Behind a pump's low-pressure water seal there's a pocket where leakage should drop out. We need a part that holds the seal in place and keeps that space open.

Take the pocket's floor as datum. The pocket is 29 mm in diameter, and the seal's back face is 22 mm above the floor. Nearly all of that floor is the flush back of a rubber oil seal, 18 × 28 × 6 mm, which rests on a shoulder; the part has to stand on it. The seal is 20 × 27 mm and pushes back with up to 0.11 kN. A 20 mm plunger runs through its middle. On the plunger a 23 mm disc travels between 1 and 19.5 mm from the floor and flings drops outward; they must reach an 8 mm wide slot along the pocket's underside. The part goes in from the front, over the plunger. Water reaches 60 °C. We need three per pump, 24,000 a year.

I make this a moulded acetal cup with its bottom toward the seal: stiff in warm water, free of rust, and finished straight from the tool.

It is 21.9 mm long, 0.1 mm less than the space. In water at 60 °C the acetal grows by about as much, but the rubber oil seal under its rim gives before it can prop the other seal's housing off its seat. The outside is 28.7 mm at the floor and tapers slightly. A 1.8 mm wall leaves at least 24.5 mm inside for the 23 mm disc. At the front, a lip 1.5 mm thick reaches in to 20.7 mm. It backs nearly the whole heel of the seal and leaves only 0.35 mm around the plunger, and the disc stops 0.9 mm short of it.

Eight notches, 6 mm deep, break the edge at the floor, so one can face the drain slot. They leave about 50 mm² of rim on the oil seal, so the water seal's 0.11 kN presses the rubber with some 2 N/mm², and the lip sinks toward the disc. How far is still to be measured, on a fitted oil seal at 60 °C; if it uses up the 0.9 mm, the oil seal must be one with a steel insert. A shallow flat on the outside takes the mould's gate, so its scar can't touch the pocket. The core forms the rest and draws straight out.

The part in CadQuery (millimetres):

```python
"""Seal retainer. Its inward lip backs nearly the whole heel of the low-pressure seal."""

import cadquery as cq

POCKET_D = 29
POCKET_DEPTH = 24
PLUNGER_D = 20
PILOT_L = 2

RETAINER_L, RETAINER_R, RETAINER_WALL, RETAINER_LIP, RETAINER_BORE = POCKET_DEPTH - PILOT_L - 0.1, POCKET_D / 2 - 0.15, 1.8, 1.5, PLUNGER_D + 0.7
RETAINER_TAPER, GATE_FLAT, NOTCH_ANGLE = 0.3, RETAINER_R - 0.6, 45  # the flat keeps the gate's scar clear of the pocket


def spun(*corners):
    """An outline of (r, z) revolved about z."""
    return cq.Workplane("XZ").polyline(corners).close().revolve(360, (0, 0, 0), (0, 1, 0))


def retainer_outside():
    cone = spun((0, 0), (RETAINER_R, 0), (RETAINER_R - RETAINER_TAPER, RETAINER_L), (0, RETAINER_L))
    gate = (
        cq.Workplane("XZ")
        .polyline([(GATE_FLAT, 0), (POCKET_D / 2, 0), (POCKET_D / 2, RETAINER_L), (GATE_FLAT - RETAINER_TAPER, RETAINER_L)])
        .close()
        .extrude(POCKET_D, both=True)
    )
    return cone.cut(gate)


bore, wall, lip = RETAINER_BORE / 2, RETAINER_R - RETAINER_WALL, RETAINER_L - RETAINER_LIP
cavity = (
    spun((0, 0), (wall, 0), (wall - RETAINER_TAPER, lip), (bore, lip), (bore, RETAINER_L), (0, RETAINER_L))
    .faces("%CONE")
    .edges(">Z")
    .fillet(0.6)
)
part = retainer_outside().cut(cavity)

# drain notches
notch_outline = (
    cq.Sketch()
    .polygon([(-3, -1), (3, -1), (2.5, 6), (-2.5, 6), (-3, -1)])
    .vertices(">Y")
    .fillet(2)
    .reset()
)
notch = cq.Workplane("XZ").placeSketch(notch_outline).extrude(POCKET_D, both=True)
for angle in range(0, 180, NOTCH_ANGLE):
    part = part.cut(notch.rotate((0, 0, 0), (0, 0, 1), angle - NOTCH_ANGLE / 2))

result = part
```
